On a sweeper's hopper lift, one hydraulic cylinder turns a square cross tube, and the lift arms are fixed to that tube. You design the lever between cylinder and tube. Two identical ones stand side by side with the cylinder's eye between them, which makes 200 a year.

The tube is 70 by 70 mm, with 6 mm outer corners. Measured from its axis and square to its faces, the cylinder's pin is 12 mm along and 124 mm up, a radius of 125 mm. The pin is 20 mm across.

The cylinder pushes with up to 18.9 kN at its relief pressure, shared by the pair. The lift turns by 99°, so this force meets the lever at changing angles, at times square to it. The part works outdoors, some tens of lifts a day.

Each lever takes half of 18.9 kN, about 9.4 kN. A flat plate does that well if it passes its torque to the tube all round. So I cut a square window and slide the plate over the tube, where it is welded. The window is 71 mm square, because a rolled tube can be 0.7 mm over its size and would not enter a window of 70 mm. With this play the weld carries the torque, and the square shape catches the lever within a degree or two if the weld cracks. The cylinder's pin, put through both levers, keeps them in line while they are welded.

The plate is 12 mm S355, laser-cut. It is up to 100 mm wide round the tube and tapers toward the pin. Just above the tube, 89 mm below the pin, it is about 94 mm wide. With the force square to the lever, 9,400 × 89 / (12 × 94² / 6) = 47 MPa.

The pin bears on 20 × 12 mm, which is 39 MPa, with nearly 16 mm of steel or more round the hole. The stress is low on purpose, since the weld round the tube sees every lift and tires before the plate does.

CAD program (CadQuery, mm):

```python
"""Lift crank."""

import math
import cadquery as cq

TORQUE_TUBE = (70, 70, 4)
BIG_PIN_D = 20
LIFT_AT = (-328, 1145)
KNEES = ((-803, 1268), (-1034, 1278))
CRANK = (125, 250)
CRANK_T = 12
TUBE_PLAY = 1  # in all: a rolled tube can be 0.7 over its size


def polar(r, angle, about=(0, 0)):
    return (about[0] + r * math.cos(math.radians(angle)), about[1] + r * math.sin(math.radians(angle)))


def heading(a, b):
    return math.degrees(math.atan2(b[1] - a[1], b[0] - a[0]))


def outline(points):
    """A polygon; a third number rounds that corner."""
    sketch = cq.Sketch().face(cq.Wire.makePolygon([cq.Vector(p[0], p[1], 0) for p in points], close=True))
    for px, py, r in points:
        sketch = sketch.vertices(cq.selectors.NearestToPointSelector((px, py, 0))).fillet(r).reset()
    return sketch


x, y = polar(CRANK[0], CRANK[1] - heading(LIFT_AT, KNEES[0]))
half = (TORQUE_TUBE[0] + TUBE_PLAY) / 2  # of the window

window = cq.Workplane("XY").rect(2 * half, 2 * half).extrude(CRANK_T).edges("|Z").fillet(5)

result = (
    cq.Workplane("XY")
    .placeSketch(outline([(-50, -50, 16), (50, -50, 16), (x + 27, y - 20, 30), (x + 24, y + 26, 22), (x - 22, y + 26, 22), (-50, 50, 16)]))
    .extrude(CRANK_T)
    .cut(window)
    .pushPoints([(x, y)])
    .circle(BIG_PIN_D / 2)
    .cutBlind(CRANK_T)
)
```
